Where a robot's shoulder plate sits on its spine, the joint needs help against tipping fore and aft. The plate is 6 mm 6061, 118 mm wide at this place. The spine is a vertical 40 mm tube of the same alloy that ends at the plate's underside.

Measure from the spine's axis and that underside. A crosswise web, 38 mm deep, hangs from the plate with its front face 86 mm behind the axis, and a weld bead fills the corner between them. Both arm drives together can lift the plate with 2,140 N along a line 50 mm behind the axis. A servo 24 mm wide sits on the centreline, so leave 15 mm free each side of that line. Leads pass 33 mm below the plate. Two countersunk M3 screws enter the plate from below, 62.5 mm behind the axis and 16.5 mm each side of the centreline; their heads reach out to 19.8 mm. Two a year, one on each side.

At the tube's rear the lifting force has 30 mm of leverage: 2,140 N x 30 mm = 64 N m. The plate alone, 118 x 6, has 708 mm³ and would see 91 MPa right beside a weld. Two upright ribs, 6 x 26 mm, raise that to about 3,100 mm³ and bring it down to 21 MPa.

Each rib is laser-cut 6061-T6 and lies flat against the side of the tube, 20 mm from the centreline, which clears the servo. It passes the screw heads by only 0.2 mm, so weld it to the plate along its outer face only: a bead inside would fill their countersinks. It starts 10 mm ahead of the spine's axis, so the line where it touches the tube falls inside its length and can be welded. Tack both ribs in before the tube is welded to the plate: they have no relief for that bead, which ends against them. It ends on the web's front face, 96 mm in all, and so ties plate, tube and web together. The upper rear corner is cut off by 6 mm to clear the bead between web and plate. At 26 mm deep it stays above the leads.

The model, in OpenSCAD:

```openscad
// Beam gusset. x runs rearward and y up: the spine's axis is at x = 260, the plate's underside at y = 1151.

$fn = 96;

TURN_Y = 300;
CRANK_ANGLE = 30;
CRANK_LENGTH = 80;
SPINE_Y = TURN_Y - CRANK_LENGTH * sin(CRANK_ANGLE);
SHOULDER_Z = 1132;
BLOCK_D = 38;
BEAM_Z = SHOULDER_Z + BLOCK_D / 2;
BEAM_T = 6;
WEB_Y = 346;
GUSSET_H = 26;

module beam_gusset() { // ties the beam's web to the spine
    front = SPINE_Y - 10;
    low = BEAM_Z - GUSSET_H;
    relief = 6;

    linear_extrude(BEAM_T)
        polygon([
            [front, low],
            [WEB_Y, low],
            [WEB_Y, BEAM_Z - relief],
            [WEB_Y - relief, BEAM_Z],
            [front, BEAM_Z]
        ]);
}

beam_gusset();
```
